- Carries two wheels of a rail cart and turns with them. Each cart has two axles; one is driven through a belt pulley, and both should be interchangeable.
- Datum: mid-length, plus toward the room side.
- Wheels: bore 15 with a 5 mm keyway, 50 long over tread and boss. Their outer faces run between rail lips 532 apart, with 0.5 play each side.
- Bearings: self-aligning, bore 15, gripped by set screws; ball centres at -119 and +159.
- Pulley: bore 15 with a 5 mm keyway, from +99 to +127.
- The axle passes through 19 mm holes in the cart's sides, and is pushed in from one end.
- Load: 250 N on each wheel, 40 mm wide; 6.2 N·m of drive torque.
- Damp floors, cleaning fluid, no upkeep.
- 200 a year.

Everything on this shaft has a 15 mm bore and must slide on from an end, so the shaft is 15 mm throughout. Ground bar already has the fit. The lathe only faces the ends and cuts two grooves, and the keyseats are milled. Stainless 420 stays bare, so no plating upsets the fits.

The length is 531 mm: 532 between the lips, less 0.5 at each end, with the wheels flush. A clip groove 50 mm from each end gives each wheel a stop to be pushed against, which sets the gauge without measuring.

The longer overhang is 245.5 - 119 = 126.5 mm. At 250 N that makes 32 N·m, or 95 MPa at the bearing. At the 12 mm groove the lever is only about 31 mm, which gives 46 MPa.

Three keyseats, 5 wide and 3 deep, serve the wheels and the pulley. The undriven axle has the third one too, so one part fits both places.

The model, in build123d:

```python
"""Axle."""

from build123d import *

X = Vector(1, 0, 0)
Z = Vector(0, 0, 1)
BOTH = (-1, 1)
GAUGE = 500
RAIL_W = 40
LIP_W = 4
WHEEL_W = 40
WHEEL_PLAY = 0.5
BOSS_L = 10
AXLE_D = 15
CLIP_GROOVE = 12
CLIP_T = 1.3
CLIP_PLAY = 0.05
KEYWAYS = {12: (4, 7.8), 14: (5, 9.3), 15: (5, 9.8)}  # DIN 6885, by the shaft: width, and reach from the axis
KEY_W, KEY_L, KEY_SEAT = KEYWAYS[AXLE_D][0], 20, 3
PULLEY_W = 19
PULLEY_HUB = 9
TRAVEL_FACE_X, PULLEY_GAP = 90, 9
AXLE_L = GAUGE + RAIL_W - 2 * (LIP_W + WHEEL_PLAY)
CUT = Mode.SUBTRACT
STANDING = (Align.CENTER, Align.CENTER, Align.MIN)


def frame(origin, z=Z, x=None):
    return Plane(origin, x_dir=x, z_dir=z).location


def rod(d, start, along, long, mode=Mode.ADD):
    with Locations(frame(start, along)):
        Cylinder(d / 2, long, align=STANDING, mode=mode)


def about(size, centre=0):
    return (centre - size / 2, centre + size / 2)


KEYS_X = [*about(AXLE_L - WHEEL_W - BOSS_L), TRAVEL_FACE_X + PULLEY_GAP + (PULLEY_W + PULLEY_HUB) / 2]  # both wheels, and the pulley
CLIP_AT = WHEEL_W + BOSS_L  # from the axle's end: each wheel is pushed home against a clip, which sets the gauge

with BuildPart() as axle:
    rod(AXLE_D, (-AXLE_L / 2, 0, 0), X, AXLE_L)
    chamfer(axle.edges().filter_by(GeomType.CIRCLE), 0.5)
    with BuildSketch(Plane.XY.offset(AXLE_D / 2)):
        with Locations(*[(x, 0) for x in KEYS_X]):
            SlotOverall(KEY_L, KEY_W)
    extrude(amount=-KEY_SEAT, mode=CUT)
    with BuildSketch(*[Plane((end * (AXLE_L / 2 - CLIP_AT), 0, 0), z_dir=-end * X) for end in BOTH]):
        Circle(AXLE_D)
        Circle(CLIP_GROOVE / 2, mode=CUT)
    extrude(amount=CLIP_T + CLIP_PLAY, mode=CUT)

result = axle.part
```
